The foot of a drone's leg is a rubber ring lying on its side, 38 mm outside, 30 mm bore and 48 mm long, tucked up under a plastic saddle. Something inside the bore has to hold it there. Two M3 screws, 36 mm apart along the ring, come down through saddle and rubber, and their tips end 5 mm below the top of the bore. On landing, 85 N squash the ring from below, and it should be free to flatten. Mud and water get in. With four feet to an aircraft, 200 are needed a year.

The screws need a thread and the rubber needs an even pull along its length. One bar does both, where two loose nuts would pinch the rubber at two points.

I use 8 mm round 6061, sawn to 46 mm so that it ends 1 mm inside the ring at each end. Two M3 threads, 36 mm apart, are drilled and tapped right through in a jig. The screws engage 5 mm, more than one and a half diameters, and 2.5 mm of metal stay on each side.

The bar lies against the top of the 30 mm bore. That leaves 22 mm below it, so the ring can flatten a long way before it strikes metal. Black anodising protects it from the wet.

CAD program (CadQuery, mm):

```python
"""Foot bar. Draws the ring up into the saddle"""

import cadquery as cq

FOOT_SCREW_Y = 18
BAR_D = 8
BAR_L = 46
SIDES = (1, -1)

FOOT_SCREWS = [(0, s * FOOT_SCREW_Y) for s in SIDES]

bar = (
    cq.Workplane("XZ")
    .circle(BAR_D / 2)
    .extrude(BAR_L / 2, both=True)
    .cut(
        cq.Workplane("XY")
        .pushPoints(FOOT_SCREWS)
        .circle(3 / 2)
        .extrude(BAR_D / 2, both=True)
    )
)

result = bar
```
